At the end of each arm of an air and water drone, two motors share one axis, one above the arm and one below. A bracket must carry both. The datum is where the rotor axis (z) crosses the arm's axis (x, outward).
- Motors: 28 mm in diameter. The mounting faces are at z = ±48 and face away from the arm, with four M3 threads at 45° to x, on a cross of 16 and 19 mm diameters. Seen from outside, the 16 mm pair lies 45° anticlockwise from x.
- A 5.6 mm rotating nose passes outward through each mounting face. From 5 mm beyond the face it widens to 11 mm. It is put on the motor's 4 mm shaft after the motor is mounted.
- Round the shaft, a 9 mm bearing lies flush in each mounting face. The bracket must keep it in.
- Motor leads leave toward the hub.
- Arm end: a flat block at x = 16, 28 mm wide and 24 mm high, with M3 threads at y = ±9, z = ±8. A 9.8 mm centring nose projects 5 mm from it.
- Each motor thrusts with 9 N along z.
- 40 a year, for use in fresh water.

Two parallel faces joined by a wall make a channel. This one is not a stock size, and 40 a year take only 1.1 m of it, too little for a die of its own. So I mill the bracket from 6061-T6 bar, the channel from its open side with a square end mill, and drill it. Anodising protects it in water.

It is 102 mm high with 3 mm walls, which puts the inner faces at z = ±48. The thickness is bounded by the rotor: flange plus a 1.65 mm button head is 4.65 mm, and the wide part of the nose turns at 5 mm.

The web's inner face lies at x = 16, 2 mm clear of the 28 mm bells. The flanges are 28 mm wide and reach back to x = -13. The side toward the hub stays open for the leads.

Strength is ample: where the web hands a motor's moment to the block, across two screw holes, 9 N x 17.5 mm / 31.8 mm³ is 5 MPa. Each flange has an 8.3 mm shaft hole, small enough to keep the 9 mm bearing in, and four 3.4 mm holes. The web has four more, round a 10 mm hole that drops over the centring nose.

The part in build123d (millimetres):

```python
"""Motor bracket."""

import math
from build123d import *

M3_CLEAR = 3.4
BRACKET_H, BRACKET_W, BRACKET_DEPTH, BRACKET_T, WEB_GAP = 102, 28, 32, 3, 16
BRACKET_PLUG_HOLE, BRACKET_SHAFT_HOLE = 10, 8.3
WEB_SCREW_Y, WEB_SCREW_Z = 9, 8
MOTOR_SEAT = BRACKET_H / 2 - BRACKET_T
MOTOR_CROSS = (16, 19)
CUT = Mode.SUBTRACT
SIGNS = ((1, 1), (-1, 1), (-1, -1), (1, -1))


def polar(radius, angle, across=0):
    c, s = math.cos(math.radians(angle)), math.sin(math.radians(angle))
    return radius * c - across * s, radius * s + across * c


MOTOR_HOLES = [polar(MOTOR_CROSS[k % 2] / 2, 45 + 90 * k) for k in range(4)]
WEB_HOLES = [(a * WEB_SCREW_Y, b * WEB_SCREW_Z) for a, b in SIGNS]

outer = WEB_GAP + BRACKET_T
with BuildPart() as bracket:
    with BuildSketch(Plane.XZ):
        with Locations((outer, 0)):
            Rectangle(BRACKET_DEPTH, BRACKET_H, align=(Align.MAX, Align.CENTER))
        with Locations((WEB_GAP, 0)):
            Rectangle(BRACKET_DEPTH, 2 * MOTOR_SEAT, align=(Align.MAX, Align.CENTER), mode=CUT)
    extrude(amount=BRACKET_W / 2, both=True)
    with Locations(Plane.YZ.offset(outer)):
        Hole(BRACKET_PLUG_HOLE / 2, BRACKET_T)
        with Locations(*WEB_HOLES):
            Hole(M3_CLEAR / 2, BRACKET_T)
    for turn in (0, 180):
        with Locations(Rot(turn, 0, 0) * Pos(0, 0, BRACKET_H / 2)):
            Hole(BRACKET_SHAFT_HOLE / 2, BRACKET_T)
            with Locations(*MOTOR_HOLES):
                Hole(M3_CLEAR / 2, BRACKET_T)

result = bracket.part
```
